- Hangs a drone's 5.3 kg battery under its deck and carries the landing gear; 100 a year.
- Datum: x aft from the aircraft's centre, y from the centreline, z up from the gear rails' top.
- Deck underside at z 88. M3 screws at x -22, 36, 102, 166, y ±67.5, and at x -70, y ±14.
- Heads of the deck's stem clamp screws, 5.7 across, stand out below it at x -54.7, y ±59.7.
- Rails, 12 wide, from x -57 to 75: M4 screws at x -9 and 27, y ±65.
- Pack, 226 x 140.5 x 78.5, slides in from the tail on 2.8 mm corner guides and stops at x -59 on 2 mm pads. Its 34 x 11 plug and the socket's M3 screws (y ±25) lie at z 72.5.
- Door cams cross the sides at x 171 to 173, z 52.5 ±9. A 24 wide catch rises on the centreline from x 128 aft.
- Fan air must leave sideways and downwards, through the shell's side slots at x 16 and the hood's louvres: x 119 to 147 in its sides; x 125 to 163, y ±24 to ±50, in its floor.
- The hood leaves 150.4 of width.
- Hard landing: the deck presses down with 1.7 kN.

Everything here hangs from, stands on or slides along flat faces, so one folded sheet does it: 5052-H32, 1.2 mm, which folds to a 1.2 inside radius. The floor, two sides and 12.5 mm top flanges form a channel 150 wide and 88 high.

The front end of the floor folds up into a bulkhead that stops the pack and holds its socket. A 44 wide tab at its top screws to the deck, so a pack pushed home hard doesn't bend it forward.

A 1.2 sheet is too thin for threads, so the holes for the deck's M3 and the rails' M4 screws are sized for pressed-in nuts. The M3 nuts' centres need 4.8 to the top flanges' free edge, or the edge bulges. Flanges 12 wide would leave only 4.5, so from x -45 aft they are 12.5 wide, which gives 5. Further forward they are 12 wide, which leaves 0.5 beside the clamp screws' heads.

Windows 62 high let the air out. The posts beside them over the rails are 10 to 11 wide. An 11 x 1.2 post, held at both ends by the sheet, buckles at about 1.1 kN; each side carries 0.85 kN over several posts.

The rear edge of the floor is slotted 26 wide for the catch, and each side has a 3 x 19 slot for its cam.

The part in build123d (millimetres):

```python
"""Battery bay. A channel that hangs from the lower deck and carries the landing gear; its bulkhead, screwed to the deck by a tab, stops the pack and holds its socket."""

from build123d import *

GLUE = 0.1
M3_CLEAR = 3.4
CLINCH_HOLE = {3: 4.2, 4: 5.4}
SHELL_WALL = 1.3
TUB_Z = -116
DECK_T = 1.5
CLAMP_HEIGHT = 25
LOWER_DECK_Z = -CLAMP_HEIGHT - DECK_T
BEARER_X = 102
DECK_SCREW_X, DECK_SCREW_Y = (-22, 36, 166, BEARER_X), 67.5
SHEET_T, SHEET_R = 1.2, 1.2
BAY_FRONT, BAY_END, BAY_HALF, BAY_FLANGE = -60, 178, 75, 12.5
FRONT_FLANGE_END, FRONT_FLANGE = -45, 12  # narrower beside the clamp screws' heads
BULKHEAD_X, BULKHEAD_WIDTH, TAB_WIDTH, TAB_END, TAB_SCREW_AT = BAY_FRONT - SHEET_R - SHEET_T, 136, 44, -76, (-70, 14)
BAY_WINDOWS = ((-32, 36), (15, 36), (62, 36), (100, 18), (137, 38))  # x and length; the last lies behind the louvres
BAY_Z = TUB_Z + SHELL_WALL + 2 * GLUE
DRAWER_Z = -42
DRAWER_PITCH = 50
DRAWER_PLUG = (34, 11)
CATCH_X = 128
CATCH_WIDTH = 24
FLOOR_VENT_X = 144
FLOOR_VENT_Y = 37
KNOB_Z = -62
CAM_X = 173
CAM_T = 2
CAM_RIM = 9
GEAR_X = 9
BOW_PITCH = 94
RAIL_Y = 65
RAIL_SCREW_PITCH = 26
RAIL_FIX_PITCH = 36


def pairs(x, y):
    return [(x, -y), (x, y)]


RAIL_HOLES = [(end * BOW_PITCH + way * RAIL_SCREW_PITCH) / 2 for end in (-1, 1) for way in (-1, 1)]
WEB_HOLES = [end * RAIL_FIX_PITCH / 2 for end in (-1, 1)]
GEAR_SCREWS, RAIL_SCREWS = ([p for x in holes for p in pairs(GEAR_X + x, RAIL_Y)] for holes in (RAIL_HOLES, WEB_HOLES))
DECK_SCREWS = [p for x in DECK_SCREW_X for p in pairs(x, DECK_SCREW_Y)]
TAB_SCREWS, DRAWER_SCREWS = pairs(*TAB_SCREW_AT), (-DRAWER_PITCH / 2, DRAWER_PITCH / 2)


def pierce(points, d):
    with Locations(*points):
        Circle(d / 2, mode=Mode.SUBTRACT)


def window(points, length, width, r=5):
    with Locations(*points):
        RectangleRounded(length, width, r, mode=Mode.SUBTRACT)


def folded(points):
    """The section of a sheet whose outside runs through these corners, anticlockwise."""
    with BuildLine(mode=Mode.PRIVATE) as outside:
        FilletPolyline(*points, radius=SHEET_R + SHEET_T)
    return Face(outside.wire().offset_2d(SHEET_T, side=Side.LEFT, kind=Kind.INTERSECTION))


BAY_HEIGHT = LOWER_DECK_Z - BAY_Z


def bay_floor():
    """The flat part of the bay's floor."""
    with BuildSketch(mode=Mode.PRIVATE) as floor:
        with Locations((BAY_FRONT, 0)):
            Rectangle(BAY_END - BAY_FRONT, 2 * (BAY_HALF - SHEET_R - SHEET_T), align=(Align.MIN, Align.CENTER))
        window([p for x in (-24, 32, 88) for p in pairs(x, 32)], 46, 40, 8)
        window(pairs(FLOOR_VENT_X, FLOOR_VENT_Y), 46, 30, 8)
        window([(BAY_END, 0)], 2 * (BAY_END - CATCH_X + 2), CATCH_WIDTH + 2, 2)
        pierce(RAIL_SCREWS, CLINCH_HOLE[4])
    return floor.sketch


def bay_wall_openings():
    """Windows and the latch slot, as (x, height above the bay's underside)."""
    with BuildSketch(mode=Mode.PRIVATE) as openings:
        for x, length in BAY_WINDOWS:
            with Locations((x, BAY_HEIGHT / 2)):
                RectangleRounded(length, BAY_HEIGHT - 26, 8)
        with Locations((CAM_X + 0.05, KNOB_Z - BAY_Z)):
            RectangleRounded(CAM_T + 1, 2 * CAM_RIM + 1, 0.8, align=(Align.MAX, Align.CENTER))
    return openings.sketch


BULKHEAD_HEIGHT = BAY_HEIGHT - 4


def bulkhead_openings():
    """For the pack's plug, the socket's screws and the air, as (y, height above the bay's underside)."""
    with BuildSketch(mode=Mode.PRIVATE) as openings:
        with Locations((0, DRAWER_Z - BAY_Z)):
            RectangleRounded(*(size + 3 for size in DRAWER_PLUG), 1.5)
            with Locations(*((y, 0) for y in DRAWER_SCREWS)):
                Circle(M3_CLEAR / 2)
        with Locations((0, BAY_HEIGHT / 2 - 2)):
            with GridLocations(60, 0, 2, 1):
                RectangleRounded(44, 32, 8)
    return openings.sketch


with BuildPart() as bay:
    with BuildSketch(Plane.YZ.offset(BAY_FRONT)):
        edge = BAY_HALF - BAY_FLANGE
        add(folded([(-edge, BAY_HEIGHT), (-BAY_HALF, BAY_HEIGHT), (-BAY_HALF, 0), (BAY_HALF, 0), (BAY_HALF, BAY_HEIGHT), (edge, BAY_HEIGHT)]))
        Rectangle(2 * (BAY_HALF - SHEET_R - SHEET_T), 4 * SHEET_T, mode=Mode.SUBTRACT)
    extrude(amount=BAY_END - BAY_FRONT, dir=(1, 0, 0))
    with Locations((BAY_FRONT, 0, BAY_HEIGHT)):
        Box(2 * (FRONT_FLANGE_END - BAY_FRONT), 2 * (BAY_HALF - FRONT_FLANGE), 4 * SHEET_T, mode=Mode.SUBTRACT)
    extrude(bay_floor(), SHEET_T)
    inner = BULKHEAD_X + SHEET_T
    for width, corners in ((BULKHEAD_WIDTH, [(BULKHEAD_X, BULKHEAD_HEIGHT), (BULKHEAD_X, 0), (BAY_FRONT + 2, 0)]),
                           (TAB_WIDTH, [(inner, BULKHEAD_HEIGHT - 2), (inner, BAY_HEIGHT), (TAB_END, BAY_HEIGHT)])):
        with BuildSketch(Plane.XZ):
            add(folded(corners))
        extrude(amount=width / 2, both=True)
    extrude(Plane.YZ.offset(BULKHEAD_X) * bulkhead_openings(), SHEET_T, mode=Mode.SUBTRACT)
    extrude(Plane.XZ * bay_wall_openings(), BAY_HALF + 1, both=True, mode=Mode.SUBTRACT)
    with Locations(*((x, y, BAY_HEIGHT) for x, y in DECK_SCREWS + TAB_SCREWS)):
        Cylinder(CLINCH_HOLE[3] / 2, 4 * SHEET_T, mode=Mode.SUBTRACT)

result = bay.part
```
